Three wires, 7.4 mm wide side by side, must pass through the centre of a robot's wrist joint without touching the parts that spin round them at 3,000 rpm. The tube that guards them is glued into the reducer's output, a 12 mm bore 10 mm deep, and turns slowly with it. Counting back from the output's outer face, a lip seal on the spinning part runs on the tube at 10.5 to 12.5 mm, a hollow shaft of 13 mm bore surrounds it from 12.5 to 58.5 mm, and an encoder ring of 12 mm bore must slide on and be clamped at 62.7 to 66.7 mm. Nylon grommets or a plug with 0.7 mm walls line the ends; 80 tubes a year.

A seal lip at 3,000 rpm rubs on this tube at π × 0.012 × 50 = 1.9 m/s, and would soon groove soft steel. The tube is therefore turned from 16MnCr5, case-hardened and ground where the lip runs.

The outside is 11.96 mm. It slips into the 12 mm bores with a thin film for glue, and leaves 0.5 mm to the spinning shaft. The bore is 9 mm: less two grommet walls of 0.7 mm, that is 7.6 mm for 7.4 mm of wires. The tube's own wall is then about 1.5 mm.

A head of 16 mm, 1.5 mm thick, rests on the reducer's face and sets the depth while the glue cures. The far end is plain and slightly chamfered, so the encoder ring slides on and can be set before it is clamped. Over all, the tube is 68 mm long.

The model, in FreeCAD:

```python
"""Small wire tube. The head points to +z; the output's outer face, on which it rests, lies at z = 23, and depths behind that face run toward -z."""

import FreeCAD as App
import Part
from FreeCAD import Vector

FIT = 0.04
SMALL = {"sink": 0, "stack": 14}  # J5 and J6
HOUSING_BACK = 6
OUTPUT_FACE = 20
WEB = 4
TUBE_D = 12
TUBE_BORE = 9
TUBE_HEAD = 16
TUBE_HEAD_T = 1.5
BRAKE_T = 9
SPACER_T = 5.5
THERMAL_PAD_T = 0.25
RING_H = 4
RING_GAP = 1.3
BOARD_T = 1.6


def half_section(*profile):
    """The face that is revolved about z, from its corners (diameter, z)."""
    points = [Vector(d / 2, 0, z) for d, z in profile]
    return Part.Face(Part.makePolygon(points + points[:1]))


def stack_of(size):
    """The levels of a cartridge, from the reducer's back to the output's encoder."""
    motor_front = -size["sink"] - 1
    wall = motor_front - size["stack"] - 1
    back = wall - HOUSING_BACK
    board = back - BRAKE_T - SPACER_T - THERMAL_PAD_T
    return {"motor_front": motor_front, "wall": wall, "back": back, "board": board, "output_ring": board - BOARD_T - RING_GAP}


def tube_profile(size, stock=0):
    """From the end on which the output's encoder ring slides, to the head. The shank is hardened under the lip seal, and ground."""
    end, head, d = stack_of(size)["output_ring"] - RING_H, OUTPUT_FACE + WEB - 1, TUBE_D - FIT
    return [(d - 0.6, end), (d + 2 * stock, end + 0.3 + stock), (d + 2 * stock, head), (TUBE_HEAD, head), (TUBE_HEAD, head + TUBE_HEAD_T)]


size = SMALL

profile = tube_profile(size)
section = half_section((TUBE_BORE, profile[0][1]), *profile, (TUBE_BORE, profile[-1][1]))

result = section.revolve(Vector(0, 0, 0), Vector(0, 0, 1), 360)
Part.show(result)
```
